A spray beam rises and sinks on two carriages, one at each end, and each rides on two upright 16 mm rods and is moved by a lead screw midway between them. Taking the screw's axis as datum, the rods are at ±58 mm; each runs in two bought ball bushings, 28 mm across and 37 mm long. The screw's nut has a 25 mm body and a 46 mm flange with four M5 screws on a 36 mm circle. A bracket bolts to the outer end, 95 mm out, with two M6 screws 52 mm apart, and holds the beam 100 mm behind the rods. If something catches under a nozzle near one end of the beam, up to 780 N acts 158 mm behind the rods. An inductive sensor ends 27 mm in front of the rods and detects metal within 4 mm. Damp air and spray mist; 80 a year.

A jam behind the beam tries to tip the carriage: 780 N x 158 mm = 123 Nm. Two bushings on each rod take this as a couple, so their spacing sets the height. At 80 mm, with a bushing flush at each end, their middles are 43 mm apart and each one carries about 1,430 N. Such a bushing stands only 1,180 N at rest, so the lift's force must be limited to three quarters of its peak.

I saw the block from 6061-T6 flat bar, which is light and needs no coating. Both 28.03 mm seats are bored in one set-up, because rods that are not parallel would bind. The small clearance is for retaining compound.

The block is 50 mm deep. That carries the 46 mm nut flange, leaves 11 mm of wall beside the bushings, and brings the front face within 2 mm of the sensor. Its length of 190 mm reaches the bracket.

The nut drops into a 25.5 mm bore and is held by four M5 threads in the top. Two M6 threads in the end, 16 mm deep, take the bracket.

The model, in CadQuery:

```python
"""Carriage."""

import cadquery as cq

LIFT_ROD_SPAN = 58
CARRIAGE_L = 190
CARRIAGE_W = 50
CARRIAGE_H = 80
NUT_D = 25
NUT_PCD = 36
BUSHING_D = 28
BUSHING_SEAT = BUSHING_D + 0.03
CARRIAGE_SCREWS = [(0, z) for z in (14, CARRIAGE_H - 14)]


def make_carriage():
    return (
        cq.Workplane("XY")
        .box(CARRIAGE_L, CARRIAGE_W, CARRIAGE_H, centered=(True, True, False))
        .faces(">Z")
        .workplane(origin=(0, 0, CARRIAGE_H))
        .tag("top")
        .pushPoints([(-LIFT_ROD_SPAN, 0), (LIFT_ROD_SPAN, 0)])
        .hole(BUSHING_SEAT)
        .workplaneFromTagged("top")
        .hole(NUT_D + 0.5)
        .workplaneFromTagged("top")
        .polarArray(NUT_PCD / 2, 45, 360, 4)
        .hole(5, 14)
        .faces(">X")
        .workplane(origin=(CARRIAGE_L / 2, 0, 0))
        .pushPoints(CARRIAGE_SCREWS)
        .hole(6, 16)
    )


result = make_carriage()
```
